- The upright wall of a small milling machine's fixed bridge. It carries the cross axis in front, and the table passes beneath.
- Datum: mid width, at deck level, on the front face.
- Table: 310 mm wide; clamp screws on it reach 63 mm up.
- Cross axis, on the front: a 518 × 94 mm module from x = −222 to 296, centred 214 mm up. Its M5 threads are at x = −169, −59, 51, 161 and 256, heights 205 and 223. It takes 5 mm pins at x = −114 and 191, height 214.
- Deck: M8 screws from below at x = ±185 and ±280 and 5 mm pins at ±255, all 7.5 mm behind the front.
- Two columns behind, at x = ±222, with M8 threads at heights 28, 111 and 218.
- Cable tray on top, 262 mm up: M4 screws at x = −270, −150, 210 and 270, 10.5 mm behind the front.
- Load: about 10 kg of module and head, and 10 N at a cutter 125 mm in front.
- 150 a year.

The cross axis needs one flat face, so I cut the portal in one piece from 6061 tooling plate, 600 mm wide. A welded frame would have to be machined flat afterwards.

Thickness follows from the edge holes. An M8 thread in the middle of a 15 mm edge keeps 3.5 mm of metal on each side. The columns behind supply the stiffness fore and aft.

The opening is 324 × 67 mm. That leaves 7 mm beside the table and 4 mm over the clamp screws, and 138 mm of leg on each side for screws and pins. Its upper corners have a 5.5 mm radius, so an ordinary end mill cuts them.

The column screws enter from the front, where the module covers some of them. Their heads therefore sink into 8.5 mm counterbores, with 6.5 mm of plate left beneath. The module's screws come through from behind in 5.5 mm holes, and its pins set its place. Holes in the edges are drilled in a jig.

Every hole takes a screw or a pin. No screw, pin or lead passes through the plate between the opening and the module above it, so it is left whole there.

CAD program (build123d, mm):

```python
"""Portal."""

import math
from functools import cache
from build123d import *

GROUND_GAP = 70
BASE_T = 12
DECK = GROUND_GAP + BASE_T
PORTAL_Y, PORTAL_T, PORTAL_W, PORTAL_TOP, GATE_W, GATE_TOP = 440, 15, 600, 344, 324, 149
PORTAL_FOOT_X, PORTAL_DOWEL_X = (185, 280), 255
COLUMN_X = 222
COLUMN_SCREW_Z = (110, 193, 300)
COLUMN_FOOT_Y = (480, 525)
X_LEVEL = 296
X_ORIGIN = -189
X_MOUNT_U = (20, 130, 240, 350, 445)
X_MOUNT_V = 9
X_DOWEL_U = (75, 380)
TRAY_SCREW_X = (-270, -150, 210, 270)
PITCH = {3: 0.5, 4: 0.7, 5: 0.8, 6: 1, 8: 1.25}
CORE = {3: 2.5, 4: 3.3, 5: 4.2, 6: 5, 8: 6.8}
CLEAR = {3: 3.4, 4: 4.5, 5: 5.5, 6: 6.6, 8: 9}
COUNTERBORE = {3: 6, 4: 7.6, 5: 9.5, 8: 14}
DOWEL = 5
BOND = 0.02
HIGH = (Align.CENTER, Align.CENTER, Align.MAX)
FACING = {"+z": (0, 0, 0), "-z": (180, 0, 0), "+x": (0, 90, 0), "-x": (0, -90, 0), "+y": (-90, 0, 0), "-y": (90, 0, 0)}


def on(face, points):
    """Places on a face that looks the named way: z points out of the metal."""
    return [Location(tuple(p), FACING[face]) for p in points]


def both(value):
    return (-value, value)


def at_z(points, z):
    return [(x, y, z) for x, y in points]


def block(x, y, z, radius=0, mode=Mode.ADD):
    """A box between pairs of limits; radius rounds its upright corners."""
    with BuildPart() as box:
        with Locations((sum(x) / 2, sum(y) / 2, sum(z) / 2)):
            Box(abs(x[1] - x[0]), abs(y[1] - y[0]), abs(z[1] - z[0]))
        if radius:
            fillet(box.edges().filter_by(Axis.Z), radius)
    add(box.part, mode=mode)


def pocket(x, y, z, radius=0):
    block(x, y, z, radius, Mode.SUBTRACT)


def turned(profile, places=(Location(),), mode=Mode.ADD):
    """A round body from (radius, z) points, at each place."""
    with BuildPart() as body:
        with BuildSketch(Plane.XZ):
            Polygon(*profile, align=None)
        revolve(axis=Axis.Z)
    add([place * body.part for place in places], mode=mode)


def drilled(places, d, depth):
    with Locations(*places):
        Cylinder(d / 2, depth, align=HIGH, mode=Mode.SUBTRACT)


def blind_tapped(places, m, depth):
    """Thread to depth, with the tap drill three pitches deeper."""
    core, floor = CORE[m] / 2, depth + 3 * PITCH[m]
    turned([(0, 0), (m / 2, 0), (m / 2, -depth), (core, -depth), (core, -floor), (0, -floor - core * math.tan(math.radians(20)))], places, Mode.SUBTRACT)


def counterbored(places, m, sink, depth):
    drilled(places, COUNTERBORE[m], sink)
    drilled(places, CLEAR[m], depth)


X_MOUNT_HOLES = [(u, v) for u in X_MOUNT_U for v in both(X_MOUNT_V)]
PORTAL_MID = PORTAL_Y + PORTAL_T / 2
BRIDGE_FEET = [(s * x, PORTAL_MID) for s in both(1) for x in PORTAL_FOOT_X] + [(x, y) for x in both(COLUMN_X) for y in COLUMN_FOOT_Y]
BRIDGE_DOWELS = [(x, PORTAL_MID) for x in both(PORTAL_DOWEL_X)]
COLUMN_HOLES = [(x, z) for x in both(COLUMN_X) for z in COLUMN_SCREW_Z]
TRAY_HOLES = [(x, PORTAL_MID + 3) for x in TRAY_SCREW_X]


@cache
def make_portal():
    """x across, y up from the bench, z toward the front; its face is z = 0."""
    on_module = lambda points: [(X_ORIGIN + u, X_LEVEL + v, 0) for u, v in points]
    with BuildPart() as part:
        block(both(PORTAL_W / 2), (DECK, PORTAL_TOP), (-PORTAL_T, 0))
        pocket(both(GATE_W / 2), (0, GATE_TOP), (-PORTAL_T, 0), 5.5)  # round corners
        drilled(on("+z", on_module(X_MOUNT_HOLES)), CLEAR[5], PORTAL_T)
        drilled(on("+z", on_module([(u, 0) for u in X_DOWEL_U])), DOWEL + BOND, PORTAL_T)
        counterbored(on("+z", at_z(COLUMN_HOLES, 0)), 8, 8.5, PORTAL_T)
        blind_tapped(on("-y", [(x, DECK, PORTAL_Y - y) for x, y in BRIDGE_FEET if y == PORTAL_MID]), 8, 16)
        drilled(on("-y", [(x, DECK, PORTAL_Y - y) for x, y in BRIDGE_DOWELS]), DOWEL + BOND, 12)
        blind_tapped(on("+y", [(x, PORTAL_TOP, PORTAL_Y - y) for x, y in TRAY_HOLES]), 4, 8)
    return part.part


result = make_portal()
```
